On each side of a six-wheeled rover, a pair of wheels swings on a bogie. Design the piece that hangs the bogie's pivot below the frame. We build one rover, so two are needed.

The datum is the pivot's axis.
- Frame flange: 130 mm wide, from 62 to 124 mm above the axis, with M6 threads at (±56, 113), (±14, 113) and (±56, 71).
- Cable opening in that flange: 40 mm across, centred 58 mm up. Two 8 mm wheel cables pass with their plugs, 17 × 9 mm.
- Pivot housing: 70 mm across, on the outer face, with four M5 screws on a 56 mm circle at 45°. A locknut 21 mm over its corners sticks out of its back.

The worst case is a wheel strike with the bogie at its stop. It pushes the pivot up with 5.2 kN and tilts it sideways with 320 N·m.

The sideways tilt governs, because it bends the piece across its thickness. I use a flat plate, laser-cut, then drilled and tapped; two pieces don't justify more than a profile.

It is 134 mm wide at the flange and narrows to a 38 mm radius round the pivot. A 44 mm window lets the cables through. Beside it about 84 mm of metal is left, so at 10 mm thick the section is 84 × 10² / 6 = 1,400 mm³, and 320 N·m gives about 230 MPa. Stress peaks at the screw holes may reach 400 by estimate, still to be tested. That rules out 6061, which yields near 275, and leaves 7075-T6 at 503.

Six 6.6 mm holes meet the flange's threads. The housing's four M5 threads are cut in the plate itself, so its screws go in from outside. A 24 mm hole clears the locknut. I add no 6.6 mm holes between the rows, at (±28, 89): the flange has no threads there, so they would hold nothing.

CAD program (build123d, mm):

```python
"""Gusset."""

from math import cos, radians, sin
from build123d import *

CLEAR = {3: 3.4, 4: 4.5, 5: 5.5, 6: 6.6}
MOUNT_CIRCLE, MOUNT_HOLE = 56, 24
GUSSET_HALF, GUSSET_TOP, GUSSET_WINDOW, GUSSET_WINDOW_D = 67, 127, 58, 44
GUSSET_THICK = 10
GUSSET_SCREWS = [(-56, 113), (-14, 113), (14, 113), (56, 113), (-56, 71), (56, 71)]


def polar(radius, angle):
    return radius * cos(radians(angle)), radius * sin(radians(angle))


def bolt_circle(count, diameter, start=0):
    return [polar(diameter / 2, start + 360 * k / count) for k in range(count)]


def on_top(points, z):
    return [Pos(x, y, z) for x, y in points]


def rod(diameter, start, end, mode=Mode.ADD):
    """A cylinder along Z, at the current locations."""
    add(Solid.make_cylinder(diameter / 2, end - start, Plane.XY.offset(start)), mode=mode)


def holes(places, diameter, depth):
    with Locations(*places):
        rod(diameter, -depth, 0, Mode.SUBTRACT)


MOUNT_SCREWS = bolt_circle(4, MOUNT_CIRCLE, 45)

with BuildPart() as gusset:
    with BuildSketch() as outline:
        with BuildLine():
            Polyline((-GUSSET_HALF, 90), (-GUSSET_HALF, GUSSET_TOP), (GUSSET_HALF, GUSSET_TOP), (GUSSET_HALF, 90))
            right = TangentArc((GUSSET_HALF, 90), polar(38, -30), tangent=(0, -1))
            mirror(right, Plane.YZ)
            ThreePointArc(polar(38, -30), polar(38, -90), polar(38, -150))
        make_face()
        fillet(outline.vertices().group_by(Axis.Y)[-1], 14)
        with Locations((0, GUSSET_WINDOW)):
            Circle(GUSSET_WINDOW_D / 2, mode=Mode.SUBTRACT)
        Circle(MOUNT_HOLE / 2, mode=Mode.SUBTRACT)
    extrude(amount=GUSSET_THICK)
    holes(on_top(GUSSET_SCREWS, GUSSET_THICK), CLEAR[6], GUSSET_THICK)
    holes(on_top(MOUNT_SCREWS, GUSSET_THICK), 5, GUSSET_THICK)

result = gusset.part
```
